The upright slide of a dispensing robot needs a body that bolts to a travelling carriage. All positions are from the carriage's centre, seen from the front. The carriage has M5 threads 33 mm left and right, 45.5 mm up and down, and 5 mm pins on the centreline at the same heights. A 15 mm profile rail, 240 mm long with M3 screws at 40 mm pitch, sits 18 mm right with its middle 10 mm up, on a seat 17 mm in front of the carriage's face. A stepper with a NEMA 23 face (38.1 mm pilot, holes on a 47.14 mm square) mounts from behind, 98 mm up and 12 mm left. The belt's idler fork takes two M3 screws 102.5 mm down, 4.5 and 19.5 mm left. The slide's fins run 42.5 mm either side. End plates close top and bottom. The home sensor's lead comes through from behind in a grommet for a 5.5 mm hole, 124 mm up and 34 mm right. 48 N hangs 86.5 mm in front of the rail seat. 400 a year.

Rail, motor and fork all need one stiff floor, and the slide needs side walls that keep fingers and glue out. That makes a channel with a constant section, so I extrude it in 6063, 94 mm wide and 246 mm long.

The floor is 8 mm thick. The rail's seat rises 9 mm from it, and the extra depth stiffens the floor where the hanging load's 4.2 N m comes in. A 2 mm shoulder beside the seat sets the rail straight. The 3.5 mm walls clear the slide's fins by 1 mm. The corners are thicker, so M4 threads for the end plates can run 10 mm into them.

The motor's 38.2 mm bore passes less than 1 mm from the rail seat. Two of its screws lie under that seat, so they are blind threads from behind; the other two go through. Rail seat, motor face and ends are milled, and the pin holes are reamed for a slip fit.

The model, in FreeCAD:

```python
"""Z housing. x runs up from 10 mm above the carriage's centre, y to the left as seen from the front, and z forward from 20 mm in front of the carriage's face."""

import FreeCAD as App
import Part
from FreeCAD import Vector

PITCH = {3: 0.5, 4: 0.7, 5: 0.8, 6: 1}  # ISO 261 coarse threads
CLEAR = {3: 3.4, 4: 4.5, 5: 5.5, 6: 6.6}  # ISO 273 clearance holes
FRAME_PIN = (5, 16, 6)
SLIP = 0.03
LEAD_IN = 0.4
MOTOR_HOLES = 47.14
MOTOR_BORE = 38.2
RAIL_15 = dict(w=15, h=10, pitch=40, length=240, top=16, gap=4, block_w=32, block_l=42.1, steel=26.7, holes=(20, 25), deep=4)
BACK_W = -20
TROUGH_W = -12
SHOULDER_W = 2  # height of the shoulder that locates the rail
PLATE_W = (13, 20)  # back and front of the slide's plate, which lies on the rail's guide blocks
RIM_W = 21
CHANNEL_HALF, CHANNEL_WALL = 47, 3.5
CHEEK_HOLE_V = 45.5
IDLER_IN = 32.5  # idler pin from the end wall
FORK_SLOTS = [(-22, v) for v in (-7.5, 7.5)]
SENSOR_V = -26
Z_HALF = 123
Z_CENTRES = 178.5
Z_BELT_V = 12
Z_RAIL_V = -18
Z_SEAT = 20
Z_SEAT_W = PLATE_W[0] - RAIL_15["top"]
BEAM_Z = 450
Z_MID = 460
Z_PORTS = [(-42.5, -14.5), (42.5, -14.5)]
Z_FIX_V = 33  # screws into the travelling carriage
PZ = Vector(0, 0, 1)
NZ = Vector(0, 0, -1)


def grid(across, along, centre=(0, 0)):
    return [(centre[0] + i * across / 2, centre[1] + j * along / 2) for i in (-1, 1) for j in (-1, 1)]


def drilled(shape, points, out, d, depth):
    return shape.cut([Part.makeCylinder(d / 2, depth, Vector(*p), -out) for p in points])


def tapped(shape, points, out, m, depth):
    """A blind thread, drilled three pitches deeper."""
    shape = drilled(shape, points, out, m - PITCH[m], depth + 3 * PITCH[m])
    return drilled(shape, points, out, m, depth)


def dowel_seats(shape, points, out, pin, fit, through):
    """Reamed, with a lead-in."""
    d = pin[0] + fit
    shape = drilled(shape, points, out, d, through)
    return shape.cut([Part.makeCone(d / 2 + LEAD_IN, d / 2, LEAD_IN, Vector(*p), -out) for p in points])


def rail_holes(rail):
    count = int((rail["length"] - 10) // rail["pitch"]) + 1
    return [(k - (count - 1) / 2) * rail["pitch"] for k in range(count)]


def drive_holes(shape, half, centres, belt_v):
    """Motor seat and the screws of the idler fork, in the floor of a slide."""
    idler = IDLER_IN - half
    shape = drilled(shape, [(idler + centres, belt_v, BACK_W)], NZ, MOTOR_BORE, TROUGH_W - BACK_W)
    shape = drilled(shape, [(idler + u, belt_v + v, TROUGH_W) for u, v in FORK_SLOTS], PZ, 3, TROUGH_W - BACK_W)
    return shape, [(u, v, BACK_W) for u, v in grid(MOTOR_HOLES, MOTOR_HOLES, (idler + centres, belt_v))]


WALL_V = CHANNEL_HALF - CHANNEL_WALL
CARRIAGE_PINS = [(0, s * CHEEK_HOLE_V) for s in (-1, 1)]


def z_section():
    half = [(CHANNEL_HALF, BACK_W), (CHANNEL_HALF, RIM_W), (WALL_V, RIM_W), (WALL_V, TROUGH_W + 3), (WALL_V - 5, TROUGH_W + 3), (WALL_V - 5, TROUGH_W)]
    left, right = Z_RAIL_V - Z_SEAT / 2, Z_RAIL_V + Z_SEAT / 2
    rail_side = Z_RAIL_V - RAIL_15["w"] / 2
    rail_seat = [  # rail seat and its shoulder
        (right, TROUGH_W),
        (right, Z_SEAT_W),
        (rail_side, Z_SEAT_W),
        (rail_side, Z_SEAT_W + SHOULDER_W),
        (left, Z_SEAT_W + SHOULDER_W),
        (left, TROUGH_W),
    ]
    outline = half + rail_seat + [(-v, w) for v, w in reversed(half)]
    points = [Vector(-Z_HALF, v, w) for v, w in outline]
    return Part.Face(Part.makePolygon(points + points[:1]))


Z_FIX = grid(2 * CHEEK_HOLE_V, 2 * Z_FIX_V, (BEAM_Z - Z_MID, 0))
Z_WIRE = (Z_HALF - 9, SENSOR_V - 8)

housing = z_section().extrude(Vector(2 * Z_HALF, 0, 0))
housing = tapped(housing, [(u, Z_RAIL_V, Z_SEAT_W) for u in rail_holes(RAIL_15)], PZ, 3, 7.5)
housing, screws = drive_holes(housing, Z_HALF, Z_CENTRES, Z_BELT_V)
housing = tapped(housing, [p for p in screws if p[1] < 0], NZ, 4, 8.5)
housing = drilled(housing, [p for p in screws if p[1] > 0], NZ, 4, TROUGH_W - BACK_W)
housing = drilled(housing, [(*p, TROUGH_W) for p in Z_FIX + [Z_WIRE]], PZ, CLEAR[5], TROUGH_W - BACK_W)
housing = dowel_seats(housing, [(BEAM_Z - Z_MID + v, 0, BACK_W) for _, v in CARRIAGE_PINS], NZ, FRAME_PIN, SLIP, TROUGH_W - BACK_W)
for s in (-1, 1):
    housing = tapped(housing, [(s * Z_HALF, v, w) for v, w in Z_PORTS], Vector(s, 0, 0), 4, 10)

result = housing
Part.show(result)
```
